A push rod between a robot's lever and a car's pedal adjusts in length. This part is its middle; a threaded M10 rod enters each end.

- The rod measures 322 mm between the centres of its end eyes, and must adjust by 50 mm each way.
- At each end the M10 rod runs in a stainless plug that is joined to this part for good. The plug has a 13.15 mm spigot, 12 mm long, and a collar 15 mm across and 4 mm thick. A 5 mm lock nut bears on the collar.
- The threads end at shoulders 51 mm from the upper eye and 63 mm from the lower one.
- The rods reach in beyond the plugs.
- It carries up to 2.5 kN in compression.
- Shoes and wet mats are close by.
- Sixty are made a year.

The shortest setting fixes the length. At 272 mm between the eyes, the shoulders take 51 + 63 mm, the collars 8 mm and the nuts 10 mm. That leaves 140 mm; I use 137 mm and keep 3 mm spare.

The threaded rods must pass inside and the middle should be stiff, so it is a tube, 15 mm outside with a 1 mm wall. It lies flush with the plugs' collars, and its section is almost five times as stiff in bending as the core of an M10 rod.

Both ends are faced and bored to 13.2 mm, 14 mm deep. The spigot slips in and stays straight for welding round the collar, with 2 mm spare behind it. The bored ends are the weakest section: 2,500 N / 40 mm² = 63 MPa.

Stainless 304 welds well to the stainless plugs and stands the damp without paint.

CAD program (CadQuery, mm):

```python
"""Rod tube."""

import cadquery as cq

ROD_TUBE_D = 15
ROD_TUBE_WALL = 1
ROD_TUBE_L = 137
INSERT_D = 13.2
INSERT_L = 12
INSERT_SEAT = INSERT_L + 2

tube = (
    cq.Workplane("XY")
    .circle(ROD_TUBE_D / 2)
    .circle(ROD_TUBE_D / 2 - ROD_TUBE_WALL)
    .extrude(ROD_TUBE_L)
    .faces("<Z").workplane().hole(INSERT_D, INSERT_SEAT)
    .faces(">Z").workplane().hole(INSERT_D, INSERT_SEAT)
)

result = tube
```
